A turbomolecular pump has two openings in the side of its aluminium housing: the outlet and a second inlet. Each needs a KF25 hose connection, and one design must serve both.

- Datum: a flat seat on the housing, clear to 36 mm across. It has an M26 x 1.5 thread, 13 mm deep, and round this a recess 31.5 mm across and 1.5 mm deep for a 26 x 2 O-ring.
- The outlet's gas passage behind the thread is 20 mm across and must not be narrowed.
- Room: 12 mm inwards from the seat, 30 mm outwards.
- Outer end to KF25: 40 mm across, rim 3 mm, back at 15°, recess 26.2 mm by 2.5 mm. A standard clamp must close behind it.
- Hoses are changed repeatedly, and a scratched face leaks.
- Tightening must not touch the sealing face or the bore.
- Vacuum inside, 1 bar outside; nitrogen, helium, hydrogen and air; up to 100 °C.
- 3,000 a year.

Clamps and centring rings will be fitted to this face many times, so I make the port from 304 stainless, which marks less easily than aluminium and needs no coating for these gases. It is turned from bar, with one drilled hole.

The bore is 21 mm, just over the 20 mm passage behind it. That leaves 1.4 mm of wall at the thread's relief, which lies on the vacuum side of the O-ring, so air pressure does not squeeze it.

The threaded stub is 11 mm long, so the collar lands before the stub reaches the end of the 13 mm thread. A plain neck under the collar carries the O-ring, which is squeezed from 2 to 1.5 mm. The 34 mm collar covers the 31.5 mm recess and still bears on metal all round.

Between collar and flange the tube narrows to 28 mm for about 6 mm, which lets the clamp reach behind the rim. A 4 mm hole in the collar's side takes a hook spanner. It is 2.5 mm deep and leaves 4 mm of wall, so it opens no leak.

The part in build123d (millimetres):

```python
"""Port."""

from math import hypot, radians, tan
from build123d import *

CUT = Mode.SUBTRACT


def section(*points):
    """A turned piece as (diameter, z): along the bottom, up the outside, down the bore. A third number is a chamfer."""
    contour = []
    for k, (d, z, *chamfer_size) in enumerate(points):
        for d1, z1, *_ in (points[k - 1], points[(k + 1) % len(points)]) if chamfer_size else ():
            share = chamfer_size[0] / hypot((d1 - d) / 2, z1 - z)
            contour.append((d + (d1 - d) * share, z + (z1 - z) * share))
        if not chamfer_size:
            contour.append((d, z))
    return contour


def revolved(contour):
    with BuildPart() as solid:
        with BuildSketch(Plane.XZ):
            Polygon(*[(d / 2, z) for d, z in contour], align=None)
        revolve(axis=Axis.Z)
    return solid.part


def ring(bore, outside, z0, z1):
    return revolved([(bore, z0), (outside, z0), (outside, z1), (bore, z1)])


def radial(angle, r, z):
    """A place on the side of a round piece, its z pointing outward."""
    return Rot(0, 0, angle) * Pos(r, 0, z) * Rot(0, 90, 0)


PORT_THREAD = (26, 1.5)
PORT_GLAND = (31.5, 1.5)
KF_D, KF_RIM, KF_TUBE, KF_RECESS, KF_DEPTH, KF_ANGLE = 40, 3, 28, 26.2, 2.5, 15  # KF25
PORT_L = 19
PORT_COLLAR_D = 34
PORT_COLLAR_L = 8.5
HOOK_D = 4
HOOK_DEPTH = 2.5
HOOK_Z = 5.5
PORT_BORE, PORT_STUB, PORT_RELIEF = 21, 11, (23.8, 2.5)
PORT = section(
    (PORT_BORE, -PORT_STUB), (PORT_THREAD[0], -PORT_STUB, 1), (PORT_THREAD[0], 0), (PORT_COLLAR_D, 0, 0.3),
    (PORT_COLLAR_D, PORT_COLLAR_L), (KF_TUBE, PORT_COLLAR_L), (KF_TUBE, PORT_L - KF_RIM - (KF_D - KF_TUBE) / 2 * tan(radians(KF_ANGLE))),
    (KF_D, PORT_L - KF_RIM), (KF_D, PORT_L, 0.2), (KF_RECESS, PORT_L), (KF_RECESS, PORT_L - KF_DEPTH), (PORT_BORE, PORT_L - KF_DEPTH))


def relieved(contour, thread, gland, relief):
    """A screwed-in piece: a plain neck for its O-ring, then the thread's relief."""
    with BuildPart() as piece:
        add(revolved(contour))
        add(ring(relief[0], thread[0] + 1, -gland[1] - relief[1], -gland[1]), mode=CUT)
    return piece.part


with BuildPart() as port:
    add(relieved(PORT, PORT_THREAD, PORT_GLAND, PORT_RELIEF))
    with Locations(radial(0, PORT_COLLAR_D / 2, HOOK_Z)):  # for a hook spanner
        Hole(HOOK_D / 2, HOOK_DEPTH)

result = port.part
```
